The pin holds the front end of a balancing cylinder between two cast-iron ears on a robot's arm.

- Datum: the inner ear's face; outward is plus.
- The cylinder's eye turns on a ball, 35 mm bore and 40 mm wide, that rests on this face. The ball must not turn on the pin: only the eye's own liner may slide.
- Inner ear: blind bore, 35 mm, 26 deep, with an M12 thread in its floor that takes 18 mm of screw.
- Outer ear: 45 mm bore, from 44 to 75. Nothing may stand out past 75, where a plate covers it.
- Pull: up to 38 kN, square to the pin, for every swing of the arm.
- It goes in from outside, with the cylinder in place.
- Dust and splashed water. 1,500 a year.

To keep the ball still, I clamp it. The pin is 35 mm through ball and inner ear, then steps up to a 45 mm collar. An M12 x 100 screw through its middle pulls the collar onto the ball and the ball onto the ear. The pin ends 2 mm short of the blind bore's floor, so it can't bottom before the ball is tight.

The collar also fills the outer ear's bore, so both ears share the load. It ends at 74.5 mm, and the screw's head is sunk in a 20 mm counterbore.

Between the middles of its two seats the pin spans 72 mm. With 38 kN spread over the ball's 40 mm, the bending moment is about 490 N m. On 35 mm with a 13.5 mm hole that is 120 MPa.

I turn it from tempered 42CrMo4, harden the surface by induction against fretting, grind the seats and blacken it.

The model, in CadQuery:

```python
"""Eye pin."""

import cadquery as cq

LEAD = 0.5  # lead-in chamfer
SLIP = 0.04  # clearance on the diameter, off the shaft
CLEAR = {3: 3.4, 4: 4.5, 5: 5.5, 6: 6.6, 8: 9, 10: 11, 12: 13.5, 16: 17.5, 24: 25}

PIVOT = dict(d=35)
LINK = dict(head_end=-325)
EAR = dict(slot=(-288, -248), d=PIVOT["d"], collar=45, depth=26, screw=100)  # slot: the faces of the rod end's ball
PIN_SCREW = dict(m=12, engaged=18, way=20)  # through each pin of the counterbalance: it clamps the rod end's ball on the casting
ROD_END = dict(ring=40)

EAR_W = EAR["slot"][1] - (LINK["head_end"] + 2)

start = 2 - EAR["depth"]
shoulder = ROD_END["ring"]
end = EAR_W - LEAD
screw_seat = EAR["screw"] - PIN_SCREW["engaged"] - EAR["depth"]

pin_r = (EAR["d"] - SLIP / 2) / 2
head_r = (EAR["collar"] - SLIP / 2) / 2
hole_r = CLEAR[PIN_SCREW["m"]] / 2
way_r = PIN_SCREW["way"] / 2

result = (
    cq.Workplane("XZ")
    .polyline([
        # outside, from the pin's end up to the head
        (pin_r - LEAD, start),
        (pin_r, start + LEAD),
        (pin_r, shoulder),
        (head_r - LEAD, shoulder),
        (head_r, shoulder + LEAD),
        (head_r, end - LEAD),
        (head_r - LEAD, end),
        # inside, down past the screw's seat
        (way_r + LEAD, end),
        (way_r, end - LEAD),
        (way_r, screw_seat),
        (hole_r + LEAD, screw_seat),
        (hole_r, screw_seat - LEAD),
        (hole_r, start + LEAD),
        (hole_r + LEAD, start),
    ])
    .close()
    .revolve(360, (0, 0, 0), (0, 1, 0))
)
```
